Takes a belt drive through a robot's hollow wrist pivot to a mitre gear.

- Datum: the point where the two mitre gears' axes cross. Positions run outward along the shaft.
- Mitre gear: bore 6 mm, back face at 20, with a 2 mm cross hole at 16. The mating shaft, 6 mm thick, ends 8 mm from the datum on its own axis.
- Two 698 bearings (bore 8 mm) at 20 to 26 and 47 to 53.
- Lip seal for 8 mm at 41.5 to 46.5, with grease on the gear's side.
- Pulley from 55.5 to 68.5, bore 8 mm with a 3 mm keyway. Its M4 set screw bears on the shaft at 62, a quarter turn from the keyway, and keeps it from sliding along.
- The gear goes on from the inner end and the pulley from the outer end.
- Peak torque 1.13 N m, up to 6,000 rpm, both ways.
- Yearly need: 600.

Gear and pulley go on from opposite ends, so the shaft steps down both ways. It is turned from C45, hardened under the seal and ground.

The middle is 8 mm for both bearings and the seal. A collar 11 mm across, from 53 to 55.5, stops the outer bearing on one side and the pulley on the other. The inner end is 6 mm and begins 8 mm from the datum, which keeps it clear of the mating shaft.

The gear comes with a cross hole, so a 2 mm pin fixes it to the shaft at 16. At peak it carries 1,130 / 6 = 188 N on each shear plane, or 60 MPa. It also holds the gear's back face against the inner bearing.

The pulley's journal has room for a 3 × 10 mm key. It is ground to 7.976 mm, so the pulley slides on and off for a belt change.

CAD program (FreeCAD, mm):

```python
"""J6 cross shaft."""

import FreeCAD as App
import Part
from FreeCAD import Vector

LEAD = 0.5  # lead-in chamfers
TIGHT = 0.012  # for ground fits, on the radius of a press fit or off that of a sliding one
K5 = 0.003  # on the radius of a ball bearing's journal
KEY = {8: (3, 1.2)}  # DIN 6885 key on a shaft: width, height above the shaft; an 8 mm shaft has the 3 mm key of the servo motors
BELTS = {"J5": (20, 20, 500, 10)}
WRIST_BELT = 57
MITRE_MOUNT = 20
MITRE_BORE = 6
CROSS_PIN, CROSS_PIN_Z = (2, 14), 16  # through each mitre gear and its shaft


def corners(profile):
    """A profile's points (r, z), with the chamfers that some carry as a third number."""
    points = []
    for k, (r, z, *chamfer) in enumerate(profile):
        here = Vector(r, 0, z)
        if chamfer:
            for other in (profile[k - 1], profile[(k + 1) % len(profile)]):
                along = (Vector(other[0], 0, other[1]) - here).normalize()
                points.append(here + along * chamfer[0])
        else:
            points.append(here)
    return points


def section(profile):
    """Half of a round part's section, to revolve about z."""
    points = corners(profile)
    return Part.Face(Part.makePolygon(points + points[:1]))


J5_BEARING_END = 53
SHAFT_END = WRIST_BELT + BELTS["J5"][3] + 1.5
PROFILE = [(0, 8), (3 - TIGHT, 8, 0.3), (3 - TIGHT, MITRE_MOUNT), (4 + K5, MITRE_MOUNT, 0.3), (4 + K5, J5_BEARING_END), (5.5, J5_BEARING_END), (5.5, WRIST_BELT - 1.5),
           (4 - TIGHT, WRIST_BELT - 1.5), (4 - TIGHT, SHAFT_END, LEAD), (0, SHAFT_END)]
KEYS = {8: 10}  # the length of the key on each size of shaft


def keyway(shaft_d, middle):
    """The round-ended slot for a key, open towards +y."""
    width, high = KEY[shaft_d]
    floor = shaft_d / 2 + high - width
    r = width / 2
    low = middle - (KEYS[shaft_d] - width) / 2
    top = middle + (KEYS[shaft_d] - width) / 2
    plan = Part.Wire([
        Part.LineSegment(Vector(r, floor, low), Vector(r, floor, top)).toShape(),
        Part.Arc(Vector(r, floor, top), Vector(0, floor, top + r), Vector(-r, floor, top)).toShape(),
        Part.LineSegment(Vector(-r, floor, top), Vector(-r, floor, low)).toShape(),
        Part.Arc(Vector(-r, floor, low), Vector(0, floor, low - r), Vector(r, floor, low)).toShape(),
    ])
    return Part.Face(plan).extrude(Vector(0, 10, 0))


part = section(PROFILE).revolve(Vector(0, 0, 0), Vector(0, 0, 1), 360)
part = part.cut(keyway(8, WRIST_BELT + 5))
part = part.cut(Part.makeCylinder(CROSS_PIN[0] / 2, MITRE_BORE, Vector(-MITRE_BORE / 2, 0, CROSS_PIN_Z), Vector(1, 0, 0)))

result = part
Part.show(result)
```
